A small belt conveyor's frame stands on two saddles, and four of these carry it, two to a saddle. Heights are from the saddle's flat top, widths from the frame's side face.

- Frame: its 2.8 mm thick skirt ends 78 mm up. On one side of the conveyor a 52 mm wide window interrupts the skirt, centred on our part. A T-slot runs at 110 mm, with M6 threads 50 mm apart.
- Saddle: two 6.6 mm holes 57 mm apart, 14.8 mm inside the face, reached from below.
- Return roller's clip: flat back 2 mm outside the face, two M5 screws 52 mm apart at 47 mm. Above 65 mm its back lies 4 mm inside the face.

Worst load on one: 360 N down with 65 N sideways. For a belt change it comes off sideways while the conveyor is propped. Dry indoor use; 8,000 a year.

Frame, saddle and clip can all be met by one constant section, so I extrude it in 6063-T6. 8,000 pieces of 76 mm use 608 m a year.

A 3 mm ledge reaches under the skirt and carries the weight, so the two M6 screws above it mainly hold the frame against the wall. At 76 mm wide, the ledge still bears on 12 mm of skirt at each side of the window. It ends 1 mm short of the clip.

The foot turns inward. Its lip stands 0.2 mm from the flats of 10 mm square nuts, which therefore can't turn, and one key from below tightens the bolts.

The web is 4.5 mm thick and tapped for the clip's M5 screws. Taken as a cantilever, 65 N at the upper screws' 110 mm makes 7.2 N m, which is 28 MPa in a 76 x 4.5 mm section. A small rib runs along its inside. Holes are drilled in a jig, and the piece is anodised.

CAD program (FreeCAD, mm):

```python
"""Bracket."""

import FreeCAD as App
import Part
from FreeCAD import Vector
from math import sin, tan

EAST = Vector(1, 0, 0)
NORTH = Vector(0, 1, 0)
UP = Vector(0, 0, 1)
SIDES = (-1, 1)
CLEAR = {3: 3.4, 4: 4.5, 5: 5.5, 6: 6.6, 8: 9}
DIE_R = 0.5  # corners of extrusions
AXIS_Z = 896
SKIRT_Z = -29
SLOT_Z = 3
T_BAR_PITCH = 50
STAND_H = 789
BRACKET_W, BRACKET_H, BRACKET_T, BRACKET_WEB, BRACKET_FOOT, BRACKET_FOOT_T = 76, 118, 4, (2, 6.5), 22.5, 4.5
BRACKET_BOLT_X, BRACKET_BOLT_PITCH = 14.8, 57
BRACKET_SLOPE_ZS, BRACKET_RIB_T, NUT_LIP_H = (81, 87), 2.5, 9
LEDGE_X, LEDGE_Z, STIFFENER_X, STIFFENER_Z = -3, AXIS_Z + SKIRT_Z - STAND_H, -1, 66
CLIP_SCREW_Z, CLIP_SCREW_PITCH = 47, 52


def outline(points, radius):
    """A closed outline of (x, z) points; radius rounds every corner, a point's third number only that corner."""
    corners = [Vector(p[0], 0, p[1]) for p in points]
    arcs = []
    for i, corner in enumerate(corners):
        r = points[i][2] if len(points[i]) > 2 else radius
        back = (corners[i - 1] - corner).normalize()
        ahead = (corners[(i + 1) % len(corners)] - corner).normalize()
        half = back.getAngle(ahead) / 2
        reach = r / tan(half)
        middle = (back + ahead).normalize() * (r / sin(half) - r)
        arcs.append((corner + back * reach, corner + middle, corner + ahead * reach))
    edges = []
    for i, arc in enumerate(arcs):
        edges.append(Part.makeLine(arcs[i - 1][2], arc[0]))
        edges.append(Part.Arc(*arc).toShape())
    return Part.Face(Part.Wire(edges))


def holes(places, way, d, depth):
    """Holes from places along way."""
    return [Part.makeCylinder(d / 2, depth, Vector(*p), way) for p in places]


def bracket_section():
    """x = 0 lies on the frame's side, +x outward; the ledge carries the frame's skirt and the lip holds the nuts."""
    (inner, outer), toe, rib = BRACKET_WEB, -BRACKET_FOOT, BRACKET_RIB_T
    outside = [(0, BRACKET_H), (BRACKET_T, BRACKET_H, 2), (BRACKET_T, BRACKET_SLOPE_ZS[1]), (outer, BRACKET_SLOPE_ZS[0]), (outer, 0, 1.5)]
    foot = [(toe, 0), (toe, NUT_LIP_H), (toe + rib, NUT_LIP_H), (toe + rib, BRACKET_FOOT_T), (inner, BRACKET_FOOT_T, 2)]
    stiffener = [(inner, STIFFENER_Z), (STIFFENER_X, STIFFENER_Z), (STIFFENER_X, STIFFENER_Z + rib), (inner, STIFFENER_Z + rib)]
    ledge = [(inner, LEDGE_Z - 2 * rib), (LEDGE_X, LEDGE_Z - rib), (LEDGE_X, LEDGE_Z), (0, LEDGE_Z, 0.4)]
    return outside + foot + stiffener + ledge


piece = outline(bracket_section(), DIE_R).translated(NORTH * (-BRACKET_W / 2)).extrude(NORTH * BRACKET_W)
tools = holes([(0, s * T_BAR_PITCH / 2, AXIS_Z + SLOT_Z - STAND_H) for s in SIDES], EAST, CLEAR[6], BRACKET_T)
tools += holes([(0, s * CLIP_SCREW_PITCH / 2, CLIP_SCREW_Z) for s in SIDES], EAST, 5, BRACKET_WEB[1])
tools += holes([(-BRACKET_BOLT_X, s * BRACKET_BOLT_PITCH / 2, 0) for s in SIDES], UP, CLEAR[6], BRACKET_FOOT_T)

result = piece.cut(tools)
Part.show(result)
```
